Design the hub that carries a track's toothed wheel on its drive shaft. It passes 150 N m peak, in both directions, outdoors in mud. We need 80 a year.

All positions are from the track's middle, outboard positive.

- Shaft: 25 mm, with a shoulder at −20 and its end at +14.5, tapped M8. Its 8 mm key is 32 mm long with round ends and stands 3 mm proud.
- A 32 mm end cap, 5 mm thick, and an M8 button screw clamp the hub to the shoulder.
- Toothed wheel: its outer disc lies from +20 to +25, with a 60.3 mm eye. On a 96 mm circle it has six 6.6 mm holes and, midway between two pairs of them, two opposite 6.1 mm holes for 6 × 12 dowels.
- The wheel slides on from outboard; its inner disc has a 130 mm eye.
- A flat cover closes the outer disc at +25.

The hub must take the key's load, centre the wheel and let it come off without disturbing the shaft.

I turn it from 7075-T6. At 150 N m the key pushes with 150/0.0125 = 12 kN on 24 × 3 mm of keyway, or 167 MPa. That is well under this alloy's yield of about 500 MPa, which matters because the load reverses.

The flange is 116 mm across, so the wheel's 130 mm eye passes over it. It is 12 mm thick and tapped through for six M6. A 60 mm pilot centres the outer disc. Two dowel holes, 7.5 mm deep, leave 4.5 mm of dowel in the disc. Each dowel carries 150/(2 × 0.048) = 1.6 kN, so the screws only clamp.

The cap's seat lies at +15, 0.5 mm beyond the shaft's end, so the cap presses on the hub and not on the shaft. A 40 mm recess keeps cap and screw head under the cover. The keyway is broached right through.

The part in CadQuery (millimetres):

```python
"""Sprocket hub."""

import math
import cadquery as cq

SPROCKET_T = 5
SPROCKET_GAP = 40
COVER_D = 118
COVER_PCD = 96
COVER_SCREWS = 6
SHAFT_D = 25
SHAFT_COLLAR = (-30, -20)
KEY_W = 8
HUB_SEAT, HUB_PILOT, HUB_FLANGE_T, KEYWAY = 15, 60, 12, 3.3
DOWEL_D = 6
HUB_DOWEL_DEPTH = 7.5


def polar(r, angle, about=(0, 0)):
    return about[0] + r * math.cos(math.radians(angle)), about[1] + r * math.sin(math.radians(angle))


def ring_of(pcd, count, start=0):
    return [polar(pcd / 2, start + 360 * k / count) for k in range(count)]


def heading(a, b):
    return math.degrees(math.atan2(b[1] - a[1], b[0] - a[0]))


def half_section(*points):
    """Half of a round piece: corners (radius, z), or (radius, z, chamfer)."""
    path = []
    for before, here, after in zip((points[-1], *points), points, (*points[1:], points[0])):
        if len(here) == 2:
            path.append(here)
        else:
            path += [polar(here[2], heading(here, other), here) for other in (before, after)]
    return cq.Workplane("XZ").polyline(path).close()


HUB_DOWELS = ring_of(COVER_PCD, 2, 180 / COVER_SCREWS)

face, bore, back = SPROCKET_GAP / 2, SHAFT_D / 2 + 0.01, SHAFT_COLLAR[1]
hub = half_section(
    (bore, back, 0.5),
    (25, back, 1),
    (25, face - HUB_FLANGE_T),
    (COVER_D / 2 - 1, face - HUB_FLANGE_T, 1),
    (COVER_D / 2 - 1, face, 0.5),
    (HUB_PILOT / 2, face),
    (HUB_PILOT / 2, face + SPROCKET_T - 0.5, 0.5),
    (20, face + SPROCKET_T - 0.5),
    (20, HUB_SEAT),
    (bore, HUB_SEAT),
).revolve(360, (0, 0, 0), (0, 1, 0))

keyway = cq.Workplane("XY", origin=(0, 0, back)).box(
    SHAFT_D / 2 + KEYWAY, KEY_W, HUB_SEAT - back, centered=(False, True, False)
)

result = (
    hub.cut(keyway)
    .copyWorkplane(cq.Workplane("XY", origin=(0, 0, face)))
    .pushPoints(ring_of(COVER_PCD, COVER_SCREWS))
    .hole(6, HUB_FLANGE_T)
    .copyWorkplane(cq.Workplane("XY", origin=(0, 0, face)))
    .pushPoints(HUB_DOWELS)
    .hole(DOWEL_D, HUB_DOWEL_DEPTH)
)
```
